This is the shelf under a robot's laptop. The datum is the middle of the axle in plan; x right, y forward, in mm.

It rests on eight M3 standoffs, all of one height: x ±41 and ±111 at y -58, and x ±111 at y 40 and y 116.

The laptop is 268 x 210, centred at y 60, and its underside must get air. It stands on four pads, 24 x 40, centred at x ±114, y -25 and y 145. With other equipment on top and a jolt of twice the weight, each rear pad carries 20 N and each front pad 10 N.

Two cable connectors, each 15 wide and 26 long, need a seat beside the laptop at x 156, y 4 and y -34. A stop button with a 40 head stands at (-149, -88) and must stay free for the hand. 30 a year.

The standoffs are level and the load is light, so a flat 2 mm sheet of 5052 is enough, laser-cut and anodised. Its edges are broken by 0.3 mm, because hands and leads pass over them.

The sheet is 290 mm wide, 11 mm beyond the laptop on each side, and runs from y -64 to 168. Its rear edge stops short of the button's head. On the right an ear reaches x 164 and seats the two connectors.

Four windows, 84 x 78 mm, let air to the laptop. They stay inside x ±90, so the pads stand on solid side strips 55 mm wide. A rear pad loads its strip between standoffs 98 mm apart: 20 x 33 x 65 / 98 = 438 N mm, over 55 x 2² / 6, gives 12 MPa. The front pads overhang the last standoffs by 29 mm and stress the sheet less.

CAD program (FreeCAD, mm):

```python
"""Deck."""

import FreeCAD as App
import Part
from FreeCAD import Vector

M3_CLEAR = 3.4
DECK_T = 2
DECK_HALF, DECK_REAR, DECK_FRONT, DECK_CORNER = 145, -64, 168, 6
DECK_EAR = (164, -50, 20)  # seats the two cable connectors
DECK_WINDOWS = [(x, y, 84, 78) for y in (6, 100) for x in (-48, 48)]  # air for the laptop
DECK_STANDOFFS = [(x, -58) for x in (-111, -41, 41, 111)] + [(x, y) for y in (40, 116) for x in (-111, 111)]


def round_corners(plate, radius):
    upright = [e for e in plate.Edges if e.BoundBox.ZLength > DECK_T / 2]
    return plate.makeFillet(radius, upright)


def windows(rows, radius=5):
    cut_outs = []
    for x, y, size_x, size_y in rows:
        box = Part.makeBox(size_x, size_y, DECK_T, Vector(x - size_x / 2, y - size_y / 2, 0))
        cut_outs.append(round_corners(box, radius))
    return cut_outs


ear_x, ear_rear, ear_front = DECK_EAR
points = [(-DECK_HALF, DECK_REAR), (DECK_HALF, DECK_REAR), (DECK_HALF, ear_rear), (ear_x, ear_rear), (ear_x, ear_front), (DECK_HALF, ear_front),
          (DECK_HALF, DECK_FRONT), (-DECK_HALF, DECK_FRONT)]
outline = Part.makePolygon([Vector(x, y, 0) for x, y in points + points[:1]])
deck = Part.Face(outline).extrude(Vector(0, 0, DECK_T))
deck = round_corners(deck, DECK_CORNER)
deck = deck.cut(windows(DECK_WINDOWS, 10))
deck = deck.cut([Part.makeCylinder(M3_CLEAR / 2, DECK_T + 2, Vector(x, y, -1)) for x, y in DECK_STANDOFFS])

result = deck
Part.show(result)
```
